This is the lowest cross member inside the frame of a crate's end door. It stiffens the door beside the latch and also serves as one of its hinges.

Measure from the axis of the hinge post, a fixed upright wire of 3.8 mm. The door's 3.8 mm uprights are at 10, 40, 78, 116, 154 and 192 mm from it, with their axes 0.7 mm outside the post's. The member lies on their outer face. From 210 mm on, the space belongs to the latch.

The door turns 167° and must not come off the post. Below the hinge a fixed horizontal wire crosses the post, with its top face 126.9 mm above the floor; the member should rest on it and help to carry the door, which weighs about 7 N. The post is already welded in at both ends when the door is hung, and paint follows. We build 100,000 a year.

Since the post is fixed at both ends, the hinge has to close round it from the side. A wire can do that with its own end: S355, 3.8 mm, bent to 90° on the wire bender and curled shut to 285° once the door is in place. The gap left is about 1 mm, so the post cannot slip out.

The curl's centre-line radius is 4.2 mm, which leaves 0.4 mm round the post for paint and for scatter between the door's hinges. Its underside sits on the fixed horizontal and takes its share of the weight.

From the eye the wire runs straight across all six uprights and is welded to each. It stops at 197 mm, 5 mm past the last one's axis and 13 mm before the latch's space. The free end is chamfered.

CAD program (FreeCAD, mm):

```python
"""Short door rail. It ends short of the latch.

x runs along the door from the hinge post, y up and z outward. The origin lies on the rail's axis; the post's axis is at x = 0, z = -EYE_R.
"""

import FreeCAD as App
import Part
from FreeCAD import Vector

HEAVY = 3.8
OVER, BURR = 2, 0.5  # added to the rail's length at its free end; chamfer on both cut ends
PLAY = 0.2
EYE_R = HEAVY + 2 * PLAY
DOOR_CURL = 285
SHORT_RAIL = 195

length = SHORT_RAIL

section = Part.Face(Part.Wire(Part.makeCircle(HEAVY / 2, Vector(0, 0, 0), Vector(1, 0, 0))))
straight = section.extrude(Vector(length + OVER, 0, 0))
eye = section.revolve(Vector(0, 0, -EYE_R), Vector(0, -1, 0), DOOR_CURL)
rail = straight.fuse(eye)

cut_ends = [face for face in rail.Faces if isinstance(face.Surface, Part.Plane)]
result = rail.makeChamfer(BURR, [edge for face in cut_ends for edge in face.Edges])

Part.show(result)
```
